- Contact on which a robotic mower charges; two for each mower, 200,000 a year.
- Datum: the axis of its M3 terminal screw and the top face of the plastic tongue it lies on; mm.
- Tongue: 2.6 thick, with a slot through it 8.6 wide, from 29.1 to 31.3 behind the screw.
- The station's sprung contact arrives from behind, rides up over the end and presses from above.
- The mower's parking place varies by several millimetres, so the contact may rest anywhere along the way.
- 28 V, 1.3 A; rain, and daily rubbing.
- It must not turn on its single screw.

Current doesn't set the section: 1.3 A in 8 x 0.5 mm is 0.3 A/mm². Stiffness and wear do, so it is phosphor bronze, plated with nickel against corrosion.

The strip runs 31 mm back from the screw. Between the screw head and the bend about 27 mm of flat remains, which covers the scatter in parking.

The rear end bends down through the tongue's slot and reaches 1.9 mm below it. This hook stops the strip from turning: with 0.3 mm of play on each side it can swing by about half a degree. The bend is 1.5 mm in radius outside, so the arriving contact slides up it and doesn't catch an edge.

The strip is as wide as its stock, so the press tool only pierces the 3.2 mm hole, bends the hook and shears the end.

The part in build123d (millimetres):

```python
"""Charging strip."""

import math
from build123d import *

TERMINAL_HOLE = 3.2
STRIP_T, STRIP_W, STRIP_L, STRIP_TAIL, STRIP_HOOK, STRIP_R = 0.5, 8, 31, 6, 4.5, 1


def cut(*solids):
    add(list(solids), mode=Mode.SUBTRACT)


def slope(degrees):
    return math.tan(math.radians(degrees))


def shrunk(points, by, closed=True):
    """A polygon with each side moved to its left."""
    out = []
    for k, p in enumerate(points):
        ways = [Vector(*points[(i + 1) % len(points)][:2]) - Vector(*points[i][:2]) for i in (k - 1, k) if closed or 0 <= i < len(points) - 1]
        a, b = (Vector(-w.Y, w.X).normalized() for w in (ways[0], ways[-1]))
        step = (a + b) * (by / (1 + a.dot(b)))
        out.append((p[0] + step.X, p[1] + step.Y, *p[2:]))
    return out


def outline(points, r=0, inset=0, z=0):
    """A polygon with round corners (one radius, or one for each), moved inward by inset."""
    radii = list(r) if isinstance(r, (list, tuple)) else [r] * len(points)
    if sum(a[0] * b[1] - a[1] * b[0] for a, b in zip(points, [*points[1:], points[0]])) < 0:
        points, radii = points[::-1], radii[::-1]
    corners, edges, ends = [Vector(x, y, z) for x, y in shrunk(points, inset)], [], []
    for k, p in enumerate(corners):
        a, b = (p - corners[k - 1]).normalized(), (corners[(k + 1) % len(corners)] - p).normalized()
        radius = radii[k] and max(radii[k] - math.copysign(1, a.cross(b).Z) * inset, 0.3)
        reach = radius * slope(a.get_angle(b) / 2)
        ends.append((p - a * reach, a, p + b * reach))
    for k, (start, way, end) in enumerate(ends):
        edges.append(Edge.make_line(ends[k - 1][2], start))
        if (end - start).length > 1e-6:
            edges.append(Edge.make_tangent_arc(start, way, end))
    return Wire(edges)


def prism(points, z0, z1, draft=0, r=0, inset=0, on=Plane.XY):
    """An outline drawn from z0 to z1, narrowing on the way by its draft."""
    first = outline(points, r, inset, z0)
    if not draft:
        return on.location * Solid.extrude(Face(first), (0, 0, z1 - z0))
    return on.location * Solid.make_loft([first, outline(points, r, inset + abs(z1 - z0) * slope(draft), z1)], ruled=True)


def across(points, x0, x1, r=0, draft=0, inset=0):
    """A side outline (y, z) drawn along x."""
    return prism(points, x0, x1, draft, r, inset, Plane.YZ)


def turned(points, r=0, at=(0, 0), angle=360):
    """An outline (radius, z) revolved about z."""
    return Pos(*at) * Solid.revolve(Plane.XZ * Face(outline(points, r)), angle, Axis.Z)


def post(at, d, z0, z1, draft=0, on=Plane.XY):
    """A boss or pin of diameter d at z0, narrowing toward z1 by its draft."""
    return on.location * turned([(0, z0), (d / 2, z0), (d / 2 - abs(z1 - z0) * slope(draft), z1), (0, z1)], at=at)


t, r, end = STRIP_T, STRIP_R, -STRIP_L
with BuildPart() as strip:
    add(across([(STRIP_TAIL, 0), (STRIP_TAIL, t), (end, t), (end, -STRIP_HOOK), (end + t, -STRIP_HOOK), (end + t, 0)], -STRIP_W / 2, STRIP_W / 2, [0, 0, r + t, 0, 0, r]))
    cut(post((0, 0), TERMINAL_HOLE, -1, 1))

result = strip.part
```
